Please design the upright that joins the front ends of two parallel arm bars and carries the tool holder. Fifty a year, indoor use, hands close by.

Measure from the lower pivot, X forward, Z up, Y across. Pins of 10 mm lie along Y at Z 0 and Z 100, each with a 20 mm head on one side and a 20 mm collar on the other; their seats are 20 mm apart. The bars come from behind and swing 45 degrees up and down. Their ends are 10 mm thick, 30 mm deep and rounded about the pins, 11.6 mm across with their washers. The bars start to thicken 60 mm behind the pins.

The tool holder's flat face, 40 x 100 mm, seats at X 30, centred on Z 50. It has M6 threads at Z 30 and 70, and locates on 5 mm dowels at Z 40 and 60.

A hand may load the holder with 200 N down or 50 N sideways. Keep it light: it hangs at the end of a balanced arm.

Weight at the end of the arm has to be balanced, so I use 6061 flat bar, sawn to 160 mm from 60 x 20 mm and milled.

A 12 mm slot takes the bar ends with 0.2 mm at each washer and leaves cheeks of 4 mm. Even 500 N on a pin gives only 500 / (2 x 4 x 10) = 6 MPa there.

At 45 degrees the bars cross the top and bottom of the link behind the pins, so the slot is open over the full height from the rear face to the pin line. Ahead of the pins only the rounded ends move. There a pocket goes 20 mm further and keeps 3 mm end walls.

That leaves a 10 mm spine for the tool holder's two M6 screws and two dowels. The screw heads are 10 mm across and pass in through the slot. The link is rounded, reamed and drilled while solid, and slotted last. Upright edges have a 5 mm radius for hands.

The model, in FreeCAD:

```python
"""End link. Origin on the lower pivot, midway across. A channel that opens rearward, with a deeper pocket for the bar ends."""

import FreeCAD as App
import Part
from FreeCAD import Vector

PIVOT_SPACING = 100
LEAD_IN = 0.5  # chamfer on bores and on the lips of the slot
BLOCK_WIDTH = 60
BLOCK_END = 30  # from each pivot to its end of the block
BLOCK_HEIGHT = PIVOT_SPACING + 2 * BLOCK_END
PIVOTS = (0, PIVOT_SPACING)
LINK_THICK, LINK_ROUND, LINK_CHAMFER = 20, 5, 0.8
LINK_SLOT = 12  # for the bar ends
SLOT_DEPTH = 30  # from the rear face, over the whole height; the bars stay clear of the link even a few degrees past 45
POCKET_DEPTH, POCKET_WALL = 50, 3  # a deeper pocket, closed at both ends
SPINE = BLOCK_WIDTH - POCKET_DEPTH
TOOL_SCREWS, TOOL_DOWELS = (-20, 20), (-10, 10)  # heights about the middle
DOWEL_PRESS = 4.98
PIN_D = 10
M6_CLEAR = 6.6
NEAR, FAR = Vector(0, -1, 0), Vector(0, 1, 0)
POCKET_LENGTH = BLOCK_HEIGHT - 2 * POCKET_WALL


def bore(piece, origin, normal, d, depth, lead=LEAD_IN):
    """A hole with a chamfered mouth, into the given piece; normal points out of the face."""
    piece = piece.cut(Part.makeCylinder(d / 2, depth, origin, -normal))
    return piece.cut(Part.makeCone(d / 2 + lead, d / 2, lead, origin, -normal))


def cross_bore(piece, x, z, d, thick):
    """A pivot hole along Y, chamfered on both faces."""
    for way in (NEAR, FAR):
        piece = bore(piece, Vector(x, way.y * thick / 2, z), way, d, thick / 2)
    return piece


def fork_mouth(x, way, width):
    """The section of the chamfers on both lips of a slot in the face at x; way points out of that face."""
    lip, root = width / 2 + LEAD_IN, x - way * LEAD_IN
    points = [(x, -lip), (x, lip), (root, width / 2), (root, -width / 2), (x, -lip)]
    return Part.Face(Part.makePolygon([Vector(px, py, -BLOCK_END) for px, py in points]))


def pocket_section(x, length, width):
    """An upright slot with round ends, in the plane at x."""
    r = width / 2
    middle = PIVOT_SPACING / 2
    low, high = middle - length / 2 + r, middle + length / 2 - r
    return Part.Face(Part.Wire([
        Part.LineSegment(Vector(x, r, low), Vector(x, r, high)).toShape(),
        Part.Arc(Vector(x, r, high), Vector(x, 0, high + r), Vector(x, -r, high)).toShape(),
        Part.LineSegment(Vector(x, -r, high), Vector(x, -r, low)).toShape(),
        Part.Arc(Vector(x, -r, low), Vector(x, 0, low - r), Vector(x, r, low)).toShape(),
    ]))


half = BLOCK_WIDTH / 2
middle = PIVOT_SPACING / 2

part = Part.makeBox(BLOCK_WIDTH, LINK_THICK, BLOCK_HEIGHT, Vector(-half, -LINK_THICK / 2, -BLOCK_END))
# the upright edges have their centres at mid-height, the edges of the ends do not
part = part.makeFillet(LINK_ROUND, [e for e in part.Edges if abs(e.CenterOfMass.z - middle) < 1])
part = part.makeChamfer(LINK_CHAMFER, [e for e in part.Edges if abs(e.CenterOfMass.z - middle) > 1])

for z in PIVOTS:
    part = cross_bore(part, 0, z, PIN_D, LINK_THICK)

part = part.cut(Part.makeBox(2 * SLOT_DEPTH, LINK_SLOT, BLOCK_HEIGHT,
                             Vector(-half - SLOT_DEPTH, -LINK_SLOT / 2, -BLOCK_END)))
part = part.cut(pocket_section(-half, POCKET_LENGTH, LINK_SLOT).extrude(Vector(POCKET_DEPTH, 0, 0)))
part = part.cut(fork_mouth(-half, -1, LINK_SLOT).extrude(Vector(0, 0, BLOCK_HEIGHT)))

for z in TOOL_SCREWS:
    part = bore(part, Vector(half, 0, middle + z), Vector(1, 0, 0), M6_CLEAR, SPINE)
for z in TOOL_DOWELS:
    part = bore(part, Vector(half, 0, middle + z), Vector(1, 0, 0), DOWEL_PRESS, SPINE)

result = part.removeSplitter()
Part.show(result)
```
